This plate is the floor of a quadcopter's hub and ties arms, legs and battery together. Datum: the aircraft's vertical axis, x left, y aft, in mm.
- Four arms at 45° to x and y. Each has clamps 60 and 87 out, with M3 bolts 11 to each side and a 2 mm pin between them.
- A second 2 mm plate lies on these clamps, which are 6 mm thick, 24 mm above this one. It holds the nuts of their bolts.
- Two 3 mm leg plates at x ±45.5: 10 mm tabs at y ±58, M3 at y ±71.
- A 2 mm rib at x 0: 10 mm tab at y -85, M3 at y -70.
- Canopy: M3 at (±66, ±16).
- Battery dock, from below: M3 threads at (±27, ±87).
- Power board: M3 threads on a 30.5 square. Its 25.6 x 14.6 inlet passes down at (0, 27).
- Four speed controllers, 50 out on x and y: M3, 28 apart across. They need air from below.

Each rotor lifts 30 N, 330 out. Volume: 60 a year.

Everything here meets one plane, so I rout a single flat plate from 2 mm phenolic laminate, which also insulates under the power board. A rotor's 30 N, 242 mm outside the outer clamp, pulls that one up with 30 x 269 / 27 = 300 N. This plate and the one above take about half each, so here it is 75 N a bolt. Under a 5.5 mm screw head that is about 5 MPa.

Bending weighs more. Alone, this plate would carry 30 x 269 = 8100 N mm, or 120 MPa even over 100 mm of its width, and such laminate breaks at 100 to 150. As a pair 26 mm apart, the plates turn that into a pull of 310 N here and a push above. Each then bends mainly over the 21 mm between the clamps, with 150 x 21 / 2 = 1575 N mm, or 76 MPa across a 31 mm ear. That holds, with little to spare.

The outline follows the load: an ear under each pair of clamps, and two ends reaching to y ±94 for the dock. Its threads are press-in nuts, centred 5 mm from the nearest edge. The whole measures about 150 x 188 mm.

Tab slots are 0.2 mm wider than the plates they take. Their round ends lie beyond the 10 mm tab, so the cutter leaves no corner to file. The inlet's opening is 0.8 mm larger than the inlet. A 24 mm hole and three 9 mm slots in the middle let air up to the controllers.

The model, in CadQuery:

```python
"""Lower hub plate."""

import math
import cadquery as cq

PLATE, LEG_T = 2, 3
M3_CLEAR = 3.2
PRESS_NUT_HOLE = 4.2
NUT_EDGE = 4.5  # a broaching nut stands this far from any edge of the laminate
TAB = 10
TAB_PLAY = 0.2
CLAMP_BOLTS = 22
PIN_CLEAR = 2.2
ROOT_CLAMPS = (60, 87)
MOUNT_HALF = CLAMP_BOLTS / 2 + NUT_EDGE
HUB_X, HUB_Y = 70, 94
BOARD_HOLES = 30.5
SOCKET_Y = 27
SOCKET = (25.6, 14.6)
ESC_R = 50
ESC_SCREWS = 28
CANOPY_SCREWS = (132, 32)
LEG_X = 45.5
LEG_TAB_Y, LEG_SCREW_Y, RIB_TAB_Y, RIB_SCREW_Y = 58, 71, -85, -70
DOCK_SCREWS = (54, 174)
SIDES = (1, -1)


def polar(radius, angle):
    return radius * math.cos(math.radians(angle)), radius * math.sin(math.radians(angle))


def diagonal(along, across):
    """A point given along and across the arm of the first quadrant."""
    return (along - across) / math.sqrt(2), (along + across) / math.sqrt(2)


def corners(width, length, x=0, y=0):
    return [(x + i * width / 2, y + j * length / 2) for i in SIDES for j in SIDES]


def quadrants(points):
    return [(i * x, j * y) for i in SIDES for j in SIDES for x, y in points]


def mirrored(half):
    """The closed outline of which this is the half at +x."""
    return [*half, *[(-x, y) for x, y in half[::-1] if x]]


ROOT_BOLTS = quadrants([diagonal(u, side * CLAMP_BOLTS / 2) for u in ROOT_CLAMPS for side in SIDES])
ESC_BOLTS = [(polar(ESC_R, a)[0] + polar(side * ESC_SCREWS / 2, a + 90)[0], polar(ESC_R, a)[1] + polar(side * ESC_SCREWS / 2, a + 90)[1]) for a in (0, 90, 180, 270) for side in SIDES]


def hub_outline(side, end, notch):
    """Four arm ears, joined by the given points of the side and of the end; each ear stands free of the end by the notch."""
    root, tip = ROOT_CLAMPS[1] - 7, ROOT_CLAMPS[1] + NUT_EDGE
    quarter = [*side, diagonal(root, -MOUNT_HALF), diagonal(tip, -MOUNT_HALF), diagonal(tip, MOUNT_HALF), diagonal(tip - notch, MOUNT_HALF), *end]
    return mirrored([*[(x, -y) for x, y in quarter[::-1]], *quarter])


socket = (
    cq.Workplane("XY")
    .center(0, SOCKET_Y)
    .rect(SOCKET[0] + 0.8, SOCKET[1] + 0.8)
    .extrude(PLATE)
    .edges("|Z")
    .fillet(3)
)

plate = (
    cq.Workplane("XY")
    .polyline(hub_outline([(HUB_X, 42)], [(48.5, 78), (26, HUB_Y)], 6))
    .close()
    .extrude(PLATE)
    .edges("|Z")
    .fillet(1.7)
    .pushPoints([*ROOT_BOLTS, *ESC_BOLTS, *corners(*CANOPY_SCREWS), *quadrants([(LEG_X, LEG_SCREW_Y)]), (0, RIB_SCREW_Y)])
    .circle(M3_CLEAR / 2)
    .cutBlind(PLATE)
    .pushPoints([*corners(BOARD_HOLES, BOARD_HOLES), *corners(*DOCK_SCREWS)])
    .circle(PRESS_NUT_HOLE / 2)
    .cutBlind(PLATE)
    .pushPoints(quadrants([diagonal(u, 0) for u in ROOT_CLAMPS]))
    .circle(PIN_CLEAR / 2)
    .cutBlind(PLATE)
    .pushPoints(quadrants([(LEG_X, LEG_TAB_Y)]))
    .slot2D(TAB + LEG_T + TAB_PLAY, LEG_T + TAB_PLAY, 90)
    .cutBlind(PLATE)
    .pushPoints([(0, RIB_TAB_Y)])
    .slot2D(TAB + PLATE + TAB_PLAY, PLATE + TAB_PLAY, 90)
    .cutBlind(PLATE)
    .cut(socket)
    .pushPoints([(0, 0)])
    .circle(12)
    .cutBlind(PLATE)
    .pushPoints([(0, -28)])
    .slot2D(24 + 9, 9)
    .cutBlind(PLATE)
    .pushPoints([(side * 28, 0) for side in SIDES])
    .slot2D(24 + 9, 9, 90)
    .cutBlind(PLATE)
)

result = plate
```
